A laser scanner's head spins at six turns a second on top of a cleaning robot. This part carries it and the motor that drives it by a round belt. Heights are from the motor's mounting face, plan positions from the head's axis, in mm.

- Bearing 6804 (20 x 32 x 7), lower face at 2.0. Its outer ring stands still.
- Motor at (0, 43), hanging below: can 24.4 across, pilot 6.2, two M2 holes 16 apart along x.
- Four posts of the shell above end at height 3.0, at (±30.7, -21.5) and (±24, 36). They take 2.2 thread-forming screws from below, with heads 4.2 across and 1.8 high.
- A fixed coil board, 19 across, lies at height 1.5 on the axis, with holes of 1.65 at (±7.4, 0). Its leads leave downward at (0, -5).
- A light fork on the head passes at radius 21.1. Its gap is 2.8 wide, from 3.5 to 6.5. It must read 15 evenly spaced marks a turn, one of them half as long as the rest.
- The shell's deck is at 9.3, with an opening 60 across round the axis; nothing may hang below 0 but the motor.
- The belt runs at height 7.0, in a groove of the head with flanges 56.3 across and on a motor pulley with flanges of 16.8. It pulls with about 2 N. Keep dust off it.
- 50,000 a year.

Bearing, motor and index marks must keep their places to each other, so one ABS moulding carries all three.

It is a shallow tub with walls and floor of 1.5 mm, shaped as a taut line round head and motor. Its rim stops 0.5 mm under the deck, which shuts out most dust and stiffens the floor against the belt's pull.

The bearing sits in a ring with 1.7 mm of wall, on a ledge 1.5 mm wide. The bore is 32.14 mm: a moulded seat scatters too much for a press fit, so the ring is glued and the bond fills the gap.

The marks are 15 teeth on the floor, 12 degrees long at a pitch of 24, with one of 6 degrees for the index. They are 1.2 mm thick and rise 2 mm into the fork's gap.

Two pegs centre the coil board, and a slot beside the axis lets its leads out. Pads thicken the floor to 2 mm under the motor's screws. Four lugs meet the shell's posts from below. Their underside is at 1.5 and the screws' heads are 1.8 mm high, so under plain lugs the heads would hang 0.3 mm below the motor's mounting face. A counterbore from below in each lug, 4.7 mm across and 0.4 mm deep, keeps them 0.1 mm above it, and leaves 1.1 mm of lug under the head.

The model, in CadQuery:

```python
"""Lidar base. z is the height above the ground under the robot: the motor's mounting face lies at 57.5. The head's axis is at x = y = 0."""

import math
import cadquery as cq


def polar(radius, angle, about=(0, 0)):
    return about[0] + radius * math.cos(math.radians(angle)), about[1] + radius * math.sin(math.radians(angle))


WALL = 2.2
DRAFT = 0.6
LAND = 2.9
LEAD_IN = 0.4
ROOT = 0.5
SEAT_R = 0.3
CLEAR = 2.6
SINK = 4.7
DECK_Z = 69
UNDER_DECK = DECK_Z - WALL
TURRET_R = 32.5
PEG_D = 1.6
SCREW_SEAT = 2  # the wall under a motor screw's head
LIDAR_Z = 57.5
LIDAR_WALL = 1.5
LIDAR_OFFSET = 43
LIDAR_BEARING_Z = 59.5
LIDAR_LUGS = [polar(37.5, -35), polar(37.5, 215), (-24, 36), (24, 36)]
LIDAR_MOTOR_HOLES = [(-8, LIDAR_OFFSET), (8, LIDAR_OFFSET)]
LIDAR_TEETH = 15
LINK_PEGS = [(-7.4, 0), (7.4, 0)]


def level(z):
    return cq.Workplane("XY", origin=(0, 0, z))


def lidar_outline(z, inset=0):
    """The taut outline round the turret and the motor."""
    big, small, motor = TURRET_R - inset, 13 - inset, (0, LIDAR_OFFSET)
    lean = math.degrees(math.asin((big - small) / LIDAR_OFFSET))
    return (
        level(z)
        .moveTo(*polar(big, 180 - lean))
        .threePointArc((0, -big), polar(big, lean))
        .lineTo(*polar(small, lean, motor))
        .threePointArc((0, LIDAR_OFFSET + small), polar(small, 180 - lean, motor))
        .close()
    )


def lidar_lug(x, y):
    dx, dy = x * 0.15, y * 0.08
    return (
        level(floor)
        .center(x - dx / 2, y - dy / 2)
        .slot2D(math.hypot(dx, dy) + 7, 7, math.degrees(math.atan2(dy, dx)))
        .extrude(LIDAR_WALL)
    )


floor = LIDAR_Z + LIDAR_WALL

# shell
base = lidar_outline(floor).extrude(UNDER_DECK - 0.5 - floor, taper=1)
base = base.union(lidar_outline(floor).extrude(-LIDAR_WALL, taper=1).faces("<Z").edges().fillet(1.2))
for x, y in LIDAR_LUGS:
    base = base.union(lidar_lug(x, y))
base = base.cut(
    lidar_outline(floor, LIDAR_WALL)
    .extrude(UNDER_DECK - floor, taper=-DRAFT)
    .faces("<Z").edges().fillet(LIDAR_WALL / 2)
)

# bearing hub
hub_r = 35.6 / 2
mouth = LIDAR_BEARING_Z + 6.5
hub_tip_r = hub_r - (mouth - floor) * math.tan(math.radians(1))
hub = (
    cq.Workplane("XZ")
    .polyline([(0, floor), (hub_r, floor), (hub_tip_r, mouth), (0, mouth)])
    .close()
    .revolve(360, (0, 0), (0, 1))
)
base = (
    base.union(hub)
    .edges()
    .filter(lambda e: e.geomType() == "CIRCLE" and abs(e.radius() - hub_r) < 0.01 and abs(e.Center().z - floor) < 0.01)
    .fillet(LIDAR_WALL / 2)
)

# seat of a 6804-ZZ bearing; the bond line takes up the moulding's scatter
seat_r = 32.14 / 2
well_r = 29 / 2
land = LIDAR_BEARING_Z + LAND
flare = math.tan(math.radians(2 * DRAFT))
lead = (LEAD_IN - flare * (mouth - land)) / (1 - flare)  # depth of the chamfer at the mouth
seat = (
    cq.Workplane("XZ")
    .moveTo(0, floor)
    .lineTo(well_r - SEAT_R, floor)
    .tangentArcPoint((well_r, floor + SEAT_R), relative=False)
    .lineTo(well_r, LIDAR_BEARING_Z)
    .lineTo(seat_r - SEAT_R, LIDAR_BEARING_Z)
    .tangentArcPoint((seat_r, LIDAR_BEARING_Z + SEAT_R), relative=False)
    .lineTo(seat_r, land)
    .lineTo(seat_r + LEAD_IN - lead, mouth - lead)
    .lineTo(seat_r + LEAD_IN, mouth)
    .lineTo(0, mouth)
    .close()
    .revolve(360, (0, 0), (0, 1))
)
base = base.cut(seat)

# they centre the coil board on the axis
peg_root_r = (PEG_D - 0.15) / 2 + 1.6 * math.tan(math.radians(2))
base = base.union(level(floor).pushPoints(LINK_PEGS).circle(peg_root_r).extrude(1.6, taper=2))

# 12 degree teeth, and a 6 degree one for the index
pitch = 360 / LIDAR_TEETH
teeth = level(floor).polarArray(21.1, pitch, pitch, LIDAR_TEETH - 1, fill=False).rect(1.2, 4.4).extrude(4, taper=DRAFT)
index = level(floor).center(21.1, 0).rect(1.2, 2.2).extrude(4, taper=DRAFT)
base = (
    base.union(teeth)
    .union(index)
    .edges()
    .filter(lambda e: abs(e.Center().z - floor) < 0.01 and 20 < math.hypot(e.Center().x, e.Center().y) < 22)
    .fillet(ROOT)
)

# lug screws
base = base.cut(level(floor).pushPoints(LIDAR_LUGS).circle(CLEAR / 2).extrude(LIDAR_WALL))
base = base.cut(level(floor).pushPoints(LIDAR_LUGS).circle(SINK / 2).extrude(0.4))  # keeps the screws' heads above the motor's mounting face

# motor
base = (
    base.cut(level(LIDAR_Z).center(0, LIDAR_OFFSET).circle(6.3 / 2).extrude(LIDAR_WALL))
    .edges(cq.selectors.NearestToPointSelector((0, LIDAR_OFFSET, LIDAR_Z)))
    .chamfer(LEAD_IN)
)
base = base.union(level(floor).pushPoints(LIDAR_MOTOR_HOLES).circle(4.6 / 2).extrude(LIDAR_Z + SCREW_SEAT - floor))
base = base.cut(level(LIDAR_Z).pushPoints(LIDAR_MOTOR_HOLES).circle(2.3 / 2).extrude(SCREW_SEAT))
base = base.cut(level(LIDAR_Z).center(0, -6).rect(4, 9).extrude(LIDAR_WALL).edges("|Z").fillet(1))

result = base
```
